A flat servo lead, three 1.3 mm cores side by side joined by a 0.4 mm web, leaves an aluminium case through a 1.6 mm end wall, and the sleeve there must keep spray out, stop hand tugs from reaching the soldered joints, and spare the lead a sharp bend. From the lead's centre, the wall's notch is 5.4 mm wide and runs from 1.3 mm below to 1.4 mm above, where a flat joint face closes it as the case is screwed together. Across the notch, from 0.5 mm inside the wall's outer face, that joint face has a groove 1.1 mm wide and 0.55 mm deep, whose 0.7 mm rubber cord seals the joint and bears on the sleeve. Behind the wall there is 2.6 mm of free depth, down to a floor 1.9 mm below the lead's centre. Grease may touch it; the rate is 5,000 a year.

Sealing, grip and bending all ask for rubber, and the grease points to nitrile. It is compression moulded, with a blade that forms the lead's passage.

The neck in the notch is 5.7 x 3.0 mm, 0.3 mm oversize each way. Closing the case squeezes the rubber round the lead by about 17%. The passage follows the three cores and their web, so no water runs in along the grooves between them.

Behind the wall a keeper 6.8 mm wide and 0.8 mm thick overlaps the notch by 0.7 mm at each side and 0.5 mm below. With the lead bonded into the sleeve, a tug ends at the wall. Outside, a 0.7 mm flange covers the notch's edges.

From there the sleeve runs out to 5.45 mm from the wall and tapers from 6 x 3.2 to 5.4 x 2.6 mm, so the lead bends gradually.

The part in CadQuery (millimetres):

```python
"""Cable sleeve. Along +x from the case's end wall; the lead's middle is the x axis."""

import cadquery as cq

CASE_L = 40.5
CASE_W = 21
LOWER_SEAM = 4
COVER_WALL = 1.6
COVER_FLOOR = 0.7
SHEET_T = 0.1
LEAD_Z, CORE_D, SLEEVE_END_X = 2.6, 1.3, 25.7
SLEEVE_ROOT, SLEEVE_TIP, SLEEVE_FLANGE, SLEEVE_FLANGE_T = (6, 3.2), (5.4, 2.6), (7.2, 4.2), 0.7  # width, height
NOTCH_W, NOTCH_Z, SLEEVE_KEEPER_W, LEAD_WEB = 5.4, 1.3, 6.8, 0.4
SLEEVE_SQUEEZE = 0.3  # 17% of the rubber between the notch and the lead


def lead_passage():
    """It follows the flat lead's three cores and their web, so that no water runs in between them."""
    passage = cq.Workplane("YZ").rect(2 * CORE_D, LEAD_WEB).extrude(CASE_W, both=True)
    for k in (-1, 0, 1):
        core = cq.Workplane("YZ").center(k * CORE_D, 0).circle(CORE_D / 2).extrude(CASE_W, both=True)
        passage = passage.union(core)
    return passage


neck_top, neck_low = LOWER_SEAM - LEAD_Z, NOTCH_Z - LEAD_Z

root = cq.Sketch().rect(*SLEEVE_ROOT).vertices().fillet(0.9)
tip = cq.Sketch().rect(*SLEEVE_TIP).vertices().fillet(0.9)
taper_length = SLEEVE_END_X - CASE_L / 2 - SLEEVE_FLANGE_T
sleeve = (
    cq.Workplane("YZ")
    .workplane(offset=SLEEVE_FLANGE_T)
    .placeSketch(root, tip.moved(cq.Location(cq.Vector(0, 0, taper_length))))
    .loft()
)

flange = (
    cq.Workplane("YZ")
    .center(0, 0.1)
    .rect(*SLEEVE_FLANGE)
    .extrude(SLEEVE_FLANGE_T)
    .edges("|X")
    .fillet(0.8)
)

# the neck is squeezed in the notch
neck = (
    cq.Workplane("YZ")
    .center(0, (neck_top + neck_low) / 2)
    .rect(NOTCH_W + SLEEVE_SQUEEZE, neck_top - neck_low + SLEEVE_SQUEEZE)
    .extrude(-COVER_WALL)
)

# the keeper behind the wall takes a pull on the lead
keeper_h = LOWER_SEAM - COVER_FLOOR - SHEET_T
keeper = (
    cq.Workplane("YZ")
    .workplane(offset=-COVER_WALL)
    .center(0, neck_top - keeper_h / 2)
    .rect(SLEEVE_KEEPER_W, keeper_h)
    .extrude(-SLEEVE_FLANGE_T - 0.1)
)

result = sleeve.union(flange).union(neck).union(keeper).cut(lead_passage())
```
